Two roller switches in a mast end the travel of a lift. One piece on the moving slide has to work both, from above and from below.

Datum: the front face of the slide, a 10 mm steel plate; distances are toward the switches.

- A switch's roller is 7 mm across and 4 mm wide, and its axis lies across the travel. Its free tip is 13 mm from the slide, and its stroke is 4.5 mm.
- It must be pressed in by 3 mm, and stay so while the slide runs on for up to 20 mm.
- The slide moves at 83 mm/s and has 0.4 mm of play toward the switch and 0.5 mm sideways.
- The roller's line is 8 mm inside the slide's edge.
- The switch's fixed neck is 23 mm from the slide.
- Dry indoor use; 200 a year.

Pressing the roller in by 3 mm puts the working face 16 mm from the slide. With the play, the press varies from 2.6 to 3.4 mm, inside the 4.5 mm stroke, and 7 mm stay free to the switch's neck.

The face is 30 mm long. After 20 mm of run-on, 10 mm are still left, so the switch can't close again. At each end a 30 degree ramp falls back by 6 mm. It starts 3 mm clear of the free roller and pushes it in gently, and since both ends are alike, one piece serves both switches.

The whole shape is a flat outline, laser-cut from 10 mm S235 and welded on edge to the slide. The thickness gives the 4 mm roller 3 mm of cover on each side, well over the sideways play. The force is only that of a switch spring, so the section needs no calculation.

The part in FreeCAD (millimetres):

```python
"""Striker. A ramp at each end; its flat runs past the switch's roller and holds it in.

x = 0 is the slide's front face, the switches lie toward -x, and y runs along the travel.
SLIDE_X and LIFT_SWITCH_X, the switch's seat, are counted from one line in the mast; PLUNGER_TIP is the free roller's reach from that seat.
"""

import math
import FreeCAD as App
import Part
from FreeCAD import Vector

PLUNGER_TIP = 17
STRIKER_PRESS = 3
SLIDE_X = 60
STRIKER_T = 10
STRIKER_FLAT = 30
STRIKER_RISE = 6
STRIKER_RAMP = 30
LIFT_SWITCH_X = 30


def plate(corners, thickness):
    points = [Vector(x, y, 0) for x, y in corners]
    return Part.Face(Part.makePolygon(points + points[:1])).extrude(Vector(0, 0, thickness))


face, flat = LIFT_SWITCH_X + PLUNGER_TIP - STRIKER_PRESS - SLIDE_X, STRIKER_FLAT / 2
end = flat + STRIKER_RISE / math.tan(math.radians(STRIKER_RAMP))

result = plate([(0, -end), (0, end), (face + STRIKER_RISE, end), (face, flat), (face, -flat), (face + STRIKER_RISE, -end)], STRIKER_T)
Part.show(result)
```
